- If a contactor has to open on a fault, this part pulls the arc away from the contacts and, stacked with three more, splits it.
- Measure y outward from the centre of the moving contact and x from its centreline, in mm.
- The moving contact's end is 26 wide from y = 12.5 and stops at y = 26. Inward of y = 12.5 the contact widens, to 36 at y = 8.5. It moves through the stack; keep about 3 clear of it.
- Two insulating cheeks hold the stack. Their inner faces are at x = ±21.3, they are 1 thick, and each has a slot 7.9 long and 1.0 high, centred at y = 22.7.
- A rib ends at y = 7.3; the chamber's end wall is at y = 38, with a vent 22 wide in its middle.
- It must stay in the cheeks without glue or screws.
- Brief arcs, otherwise dry air at up to 100 °C.
- 72,000 a year.

The arc is drawn toward iron, so the plate must be magnetic. I blank it from 1 mm mild steel, one stroke each, and nickel plate it against rust.

It is a U that straddles the moving contact. Two legs, 5.3 mm wide, start at y = 14.5 and leave 3 mm beside the contact. Between them the notch closes as a shallow vee, from y = 28 at the sides to 32 in the middle. The arc runs outward into it, away from the contact's end, and is cut by the plate's edge.

Behind the vee, steel continues to y = 37, which leaves 1 mm to the end wall.

A tab on each side, 8 mm long and 1 mm proud, presses into the 7.9 mm slot and ends flush with the cheek's outer face. The 0.1 mm of interference holds the stack together while it is put into the chamber.

CAD program (OpenSCAD, mm):

```openscad
// Arc plate. Its legs draw the arc into the notch; four plates, insulated from each other and from the contacts, split it.

$fn = 96;

ARC_T = 1;
ARC_X = 21.3;
ARC_H = 22.7;
ARC_TAB = 8;
ARC_LEG = 14.5;
ARC_END = 37;
ARC_NOTCH = [[0, 32], [16, 28], [16, ARC_LEG]];
CHEEK_T = 1;

// A whole outline from its right half.
function mirrored(half) = concat(
    half,
    [for (i = [len(half) - 1 : -1 : 0]) if (half[i][0] != 0) [-half[i][0], half[i][1]]]
);

module arc_outline() {
    tab = [for (p = [[-1, 0], [-1, 1], [1, 1], [1, 0]])
        [ARC_X + p[1] * CHEEK_T, ARC_H + p[0] * ARC_TAB / 2]];
    polygon(mirrored(concat(ARC_NOTCH, [[ARC_X, ARC_LEG]], tab, [[ARC_X, ARC_END]])));
}

linear_extrude(height = ARC_T)
    arc_outline();
```
